A round plate passes the force between a reducing valve's diaphragm and its spring. Its flat underside, at the centre, is the datum.
- Stem: M8 stud through the middle, with a 10 mm collar whose end is at the datum. A lock washer, 12.7 mm across, and a nut clamp the plate from above.
- Below: a fabric-faced rubber diaphragm. Its fold rises round the plate, close to the edge and at about 76° when the valve is open, with its crest at 36.5 mm diameter; the plate must stay inside this and must not cut the cloth.
- Above: a coil spring, 24.5 mm outside, of 3.5 mm wire with ground ends. It has to stay centred.
- Load: up to 0.6 kN from the spring in normal use. In a fault, 27.6 bar under the diaphragm pushes up with 2.9 kN, held only at the nut and by the spring.
- The plate moves 3.6 mm with the stem.
- Dry side, but damp air.
- 60,000 a year.

The fault case settles the thickness. Pressure bends the plate up round the nut like a dish, so it is 2.66 mm structural steel, S355. It is blanked, pierced and pressed, then tumbled and zinc plated, which is enough on the dry side.

At 32 mm across it backs most of the diaphragm and stays inside the fold's crest. The rim is turned up towards 35° with a wide bend, 6.65 mm on the middle of the sheet, or two and a half thicknesses. With a plain edge its underside would rise about 1.1 mm, but slope only 31° there. With the valve open the cloth would still turn about 45° over a sharp corner, which can cut it. The lower edge therefore has a 1 mm radius, struck in the press; tumbling alone only takes off the burr. The radius takes over from the bend at 30.9 mm diameter, where the underside slopes 26°, and runs on to upright, so the cloth leaves the plate at 76° on a round.

The same bend does a second job on top. The floor is flat over about 24 mm, and the rising rim round it keeps the spring in the middle. The hole is 8.2 mm, an easy fit on the M8 stud that still leaves metal to land on the collar.

CAD program (OpenSCAD, mm):

```openscad
// Diaphragm plate.

$fn = 96;

FIT = 0.2;  // play on the diameter of a moulded or punched piece
PRESS_BEND = 2.5;  // radius of a pressing's middle plane, in thicknesses
PLATE_D = 32;
PLATE_T = 2.66;  // 12 gauge, for the full inlet pressure under the diaphragm
PLATE_RIM = 2;
PLATE_RIM_ANGLE = 35;
EDGE_R = 1;  // lower edge of the rim, where the diaphragm's cloth turns up into its fold
STUD_D = 8;

bore_r = (STUD_D + FIT) / 2;
plate_r = PLATE_D / 2;

// Both faces of the plate bend about one centre
bend = PRESS_BEND * PLATE_T;
inner_bend = bend - PLATE_T / 2;
outer_bend = bend + PLATE_T / 2;
bend_r = plate_r - PLATE_RIM - bend * tan(PLATE_RIM_ANGLE / 2);
bend_z = outer_bend;

// The rim is cut upright at the plate's diameter, within the bend of the lower face.
// The edge's radius touches both: its centre, then the angle at which it leaves the bend
edge_r = plate_r - EDGE_R;
edge_z = bend_z - sqrt(pow(outer_bend - EDGE_R, 2) - pow(edge_r - bend_r, 2));
leave_angle = atan2(edge_r - bend_r, bend_z - edge_z);
cone_r = bend_r + inner_bend * sin(PLATE_RIM_ANGLE);
cone_z = bend_z - inner_bend * cos(PLATE_RIM_ANGLE);
rim_top = cone_z + (plate_r - cone_r) * tan(PLATE_RIM_ANGLE);

// Points of an arc, without its first; angles are measured from straight down
function arc(centre, r, from, to) =
    let (n = ceil($fn * abs(to - from) / 360))
    [for (i = [1 : n])
        let (a = from + (to - from) * i / n)
        centre + r * [sin(a), -cos(a)]];

module plate() {
    rotate_extrude()
        polygon([
            [bore_r, 0],
            [bend_r, 0],
            each arc([bend_r, bend_z], outer_bend, 0, leave_angle),
            each arc([edge_r, edge_z], EDGE_R, leave_angle, 90),
            [plate_r, rim_top],
            [cone_r, cone_z],
            each arc([bend_r, bend_z], inner_bend, PLATE_RIM_ANGLE, 0),
            [bore_r, PLATE_T]
        ]);
}

plate();
```
